This part is the upper outside of a survey drone's centre body, covering pod, centre wing and two booms; 150 are needed a year, for skin temperatures of -10 to 50 °C and about 460 Pa of air load. With x forward and z up from the root leading edge at boom height, it meets the lower shell at z -8, the nose at x 75 (129 mm wide, top at z 49), the motor plate at x -280, and outer wings at y ±357, whose 230 mm chord rises 23.5 mm above the joint. Below it lie boom tubes up to 25 mm thick at y ±300, z 0, and electronics up to z 32, among them a 78 × 76 mm board that must come out upwards; an upright 6.35 mm antenna stud at x -248, held by a 9 mm nut on the skin, a 4.6 mm latch barb near x 51, and two 7 mm knobs at x -64.5, y ±274, which move 5 mm aft, pass through it.

The shell is large, thin and smooth outside, and 150 a year can't pay for an injection tool. I vacuum form it from ASA, which stands sunlight, in a female tool that gives the outer face its finish. The finished wall is 1.4 mm.

Pod, wing and boom fairings are one forming, so no seams cross the wing. The flat joint at z -8 gives a plane trim line, and the pod's sides lean in by 2° to release. Each fairing rises to 26.5 mm above the joint over the thick part of its boom tube, and is open at both ends for the boom.

The router cuts every larger opening from above in one set-up. The hatch opening is about 274 mm long, for the board and avionics. Two slots of 18 × 9 mm give the knobs their travel, and a 6.5 mm hole takes the antenna's stud. The skin there slopes by 22°, so on plain skin the nut would bear on one edge and stand 3.6 mm off at the other. The tool therefore forms a level seat 11 mm across round this hole, as high as the skin 5 mm ahead of the hole's centre. The seat's underside is level too, and its flanks lean in by 30°, so that the sheet draws into the tool there and releases. The 5 mm latch hole is drilled square to the skin.

The model, in CadQuery:

```python
"""Upper shell."""

from math import acos, atan2, cos, hypot, pi, radians, sin, tan
import cadquery as cq

SIDES = (-1, 1)  # right, left
BODY_WALL = 1.4
RIM, SKIRT = 0.09, 4  # half the glue line between two shells; how far a loft runs past its parting
PARTING = -8
BODY_END = -280
SEAM_X = 75
ROOT_Y = 357
POD = [(-292, 22.5, -2, -48), (-255, 28.5, 12, -53), (-215, 37, 28, -61), (-170, 48, 42, -75), (-120, 58, 51, -90),
       (-68, 64, 55, -102), (-16, 66, 55.5, -107), (36, 66, 53, -108), (88, 64.5, 48, -105)]
POD_FULLNESS = 2.0
CHORD = [0, 0.008, 0.03, 0.07, 0.13, 0.21, 0.31, 0.43, 0.56, 0.69, 0.81, 0.92, 1]
WING_FOIL = [0, 0.17, 0.36, 0.56, 0.75, 0.91, 1, 0.96, 0.8, 0.57, 0.36, 0.16, 0]
EDGE = 0.8  # half the trailing edge's thickness
CENTRE_WING = [(18, 70, -294, 43, 42), (44, 65, -264, 36, 29), (70, 55, -245, 30.5, 16), (97, 43, -236, 27.5, 8.5), (127, 33, -232, 26, 6),
               (162, 24, -230, 25, 5), (203, 16, -230, 24.5, 4.5), (252, 9, -230, 24, 4.5), (307, 4, -230, 23.5, 4.5), (368, -1, -230, 23.5, 4.5)]
FAIRING = [(-257, 14.5, 21.5, 13.5, 6, 17), (-225, 18.5, 22.5, 14, 6, 20), (-183, 29, 24, 15, 6, 24), (-134, 41, 25.5, 18, 6.2, 28),
           (-84, 46, 26.5, 21, 6.5, 30), (-39, 36, 25.5, 18, 6.8, 28), (-2, 20, 22.5, 14, 6.5, 20), (28, 14, 21, 13, 6, 16)]
FAIRING_FRONT, FAIRING_REAR = 22, -251
HATCH_FRONT = 38
HATCH_L = 274
HATCH_Z = 36
HATCH_TILT = 5.5
HATCH_GAP = 0.5
SPARS = (-40, -134)
BOOM_Y = 300
LOCK_Y = 274
LOCK_KNOB = -25
LOCK_TRAVEL = 5
WHIP_X = -248
WHIP_SEAT = 11  # across the level seat of the antenna's 9 mm nut
TOP_LATCH = (66, 38, 20)  # middle, length, width
LATCH_BARB = 14.5
BARB_HOLE = 5


def pierce(solid, x):
    """Where a ray from above, at (x, 0), first meets a solid, and the outward normal there."""
    ray = cq.Edge.makeLine(cq.Vector(x, 0, 100), cq.Vector(x, 0, -100))
    point = max((v.Center() for v in ray.intersect(solid).Vertices()), key=lambda p: p.z)
    spot = cq.Vertex.makeVertex(point.x, point.y, point.z)
    normal = min(solid.Faces(), key=lambda face: face.distance(spot)).normalAt(point)
    return point, normal if normal.z > 0 else normal * -1


def inset(grid, wall):
    """Sections (x, y, height) moved in by a wall's thickness, each within its own plane."""
    grid = [[cq.Vector(*p) for p in row] for row in grid]
    across = cq.Vector(1, 0, 0) if abs(grid[0][0].x - grid[0][-1].x) < 1e-6 else cq.Vector(0, 1, 0)
    rows = []
    for i, row in enumerate(grid):
        before, after = grid[max(i - 1, 0)], grid[min(i + 1, len(grid) - 1)]
        normals = [(row[min(j + 1, len(row) - 1)] - row[max(j - 1, 0)]).cross(after[j] - before[j]).normalized() for j in range(len(row))]
        inward = -1 if normals[len(row) // 2].z > 0 else 1
        flat = [n - across * n.dot(across) for n in normals]
        rows.append([p + n * (inward * wall / n.dot(n)) for p, n in zip(row, flat)])
    return rows


def smooth(rows, steps=3):
    """More rows between the given ones, on a Catmull-Rom curve: a loft through few sections ripples."""
    def beyond(a, b, c):
        return [3 * p - 3 * q + r for p, q, r in zip(a, b, c)]
    padded = [beyond(*rows[:3]), *rows, beyond(*rows[:-4:-1])]
    return [[b + t * (c - a + t * (2 * a - 5 * b + 4 * c - d + t * (3 * (b - c) + d - a))) / 2 for a, b, c, d in zip(*padded[k:k + 4])]
            for k in range(len(rows) - 1) for t in (i / steps for i in range(steps))] + [rows[-1]]


def curve(points):
    return cq.Edge.makeSpline(points, parameters=list(range(len(points))))


def half_body(grid, wall):
    """The solid under a grid of sections, above the parting."""
    wires = []
    for row in inset(grid, wall):
        points = [cq.Vector(p.x, p.y, PARTING + p.z) for p in row]
        feet = [cq.Vector(p.x, p.y, PARTING - (SKIRT + wall)) for p in (points[-1], points[0])]
        corners = [points[-1], *feet, points[0]]
        wires.append(cq.Wire.assembleEdges([curve(points), *(cq.Edge.makeLine(a, b) for a, b in zip(corners, corners[1:]))]))
    return cq.Solid.makeLoft(wires)


def oval(x, half, height, fullness):
    """Half a superellipse across x, whose sides lean in by 2 degrees of draft."""
    points = []
    for k in range(17):
        c, s = cos(k * pi / 16), sin(k * pi / 16)
        r = (abs(c) ** fullness + s ** fullness) ** (-1 / fullness)
        points.append((x, (half - height * r * s * tan(radians(2))) * r * c, height * r * s))
    return points


def foil(y, front, rear, height, shares):
    return [(front + (rear - front) * c, y, height * s + EDGE * c) for c, s in zip(CHORD, shares)]


def ridge(x, half, height, r):
    """A round crest with straight skirts, across the boom."""
    skirt = atan2(half, r - height) - acos(r / hypot(half, r - height))
    length = r * skirt + (half - r * sin(skirt)) / cos(skirt)
    flank = []
    for run in (length * k / 8 for k in range(9)):
        a = min(run / r, skirt)
        flank.append((r * sin(a) + (run - r * a) * cos(a), height - r + r * cos(a) - (run - r * a) * sin(a)))
    return [(x, BOOM_Y + y, z) for y, z in [(-y, z) for y, z in flank[:0:-1]] + flank]


def pod(wall=0):
    return half_body([oval(x, half, top - PARTING, POD_FULLNESS) for x, half, top, _ in smooth(POD)], wall)


def centre_wing(wall=0):
    return half_body([foil(y, front, rear, up, WING_FOIL) for y, front, rear, up, _ in smooth(CENTRE_WING)], wall)


def fairing(wall=0):
    return half_body([ridge(x, half, *crests[:2]) for x, half, *crests in smooth(FAIRING)], wall)


pod_skin = pod()


def whip_seat(wall=0):
    """The antenna's level seat, as high as the skin 5 mm ahead of its hole's centre. Its flanks lean in by 30 degrees."""
    top = pierce(pod_skin, WHIP_X + 5)[0].z - wall
    lean, depth = tan(radians(30)), 12  # deep enough to end inside the pod
    r = WHIP_SEAT / 2 - wall * lean
    return cq.Solid.makeCone(r + depth * lean, r, depth, cq.Vector(WHIP_X, 0, top - depth), cq.Vector(0, 0, 1))


def body_lofts(wall=0):
    """Pod, both halves of the centre wing and both boom fairings; also the antenna's seat."""
    left = [centre_wing(wall), fairing(wall)]
    return [pod(wall), *left, *(loft.mirror("XZ") for loft in left), whip_seat(wall)]


def hatch_opening():
    """The hatch's outline, a gap further out, as seen from above, cut right through. Its ends are arches that lean aft."""
    hatch_body = pod_skin.moved(cq.Location((HATCH_FRONT, 0, HATCH_Z), (0, 1, 0), -HATCH_TILT).inverse)
    level = cq.Face.makeFromWires(cq.Workplane("XY", origin=(-HATCH_L / 2, 0, 0)).rect(HATCH_L, 200).val())
    side_edge = max(level.intersect(hatch_body).Edges(), key=lambda e: e.Center().y)
    rim = sorted(side_edge.positions([k / 24 for k in range(25)]), key=lambda p: p.x)
    tilt = radians(HATCH_TILT)
    left = [(p.x * cos(tilt) + HATCH_GAP * (1 + 2 * p.x / HATCH_L), p.y + HATCH_GAP) for p in rim]
    right = [(x, -y) for x, y in left]
    aft, front = [(left[k][0] - pierce(hatch_body, x)[0].z * sin(tilt), 0) for k, x in ((0, -HATCH_L), (-1, 0))]
    return (
        cq.Workplane("XY", origin=(HATCH_FRONT, 0, 0))
        .spline(left)
        .threePointArc(front, right[-1])
        .spline(right[-2::-1], includeCurrent=True)
        .threePointArc(aft, left[0])
        .close()
        .extrude(150, both=True)
    )


def latch_seat():
    """The nose latch's place on top of the body, z out of the skin."""
    point, normal = pierce(pod_skin, TOP_LATCH[0])
    return cq.Plane(point, cq.Vector(1, 0, 0) - normal * normal.x, normal)


shell = (
    cq.Workplane("XY")
    .newObject(body_lofts())
    .combine()
    .intersect(
        cq.Workplane("XY", origin=(BODY_END, -ROOT_Y, PARTING + RIM))
        .box(SEAM_X - BODY_END, 2 * ROOT_Y, 200 - PARTING - RIM, centered=False)
    )
)

fairing_ends = [(x, s * BOOM_Y) for s in SIDES for x in (FAIRING_FRONT + 10, FAIRING_REAR - 10)]
shell = shell.cut(cq.Workplane("XY").pushPoints(fairing_ends).box(20, 50, 100))

for room in body_lofts(BODY_WALL):
    shell = shell.cut(room)

# What the router cuts from above, in plan.
lock_slots = (
    cq.Workplane("XY")
    .pushPoints([(SPARS[0] + LOCK_KNOB - LOCK_TRAVEL / 2, s * LOCK_Y) for s in SIDES])
    .slot2D(LOCK_TRAVEL + 4 + 9, 9)
    .extrude(150, both=True)
)
whip_hole = cq.Workplane("XY").moveTo(WHIP_X, 0).circle(3.25).extrude(150, both=True)
shell = shell.cut(hatch_opening()).cut(lock_slots).cut(whip_hole)

# The hole that the latch's barb drops into.
barb_hole = (
    cq.Workplane(latch_seat())
    .workplane(offset=1)
    .moveTo(-LATCH_BARB, 0)
    .circle(BARB_HOLE / 2)
    .extrude(-5)
)
shell = shell.cut(barb_hole)

result = shell
```
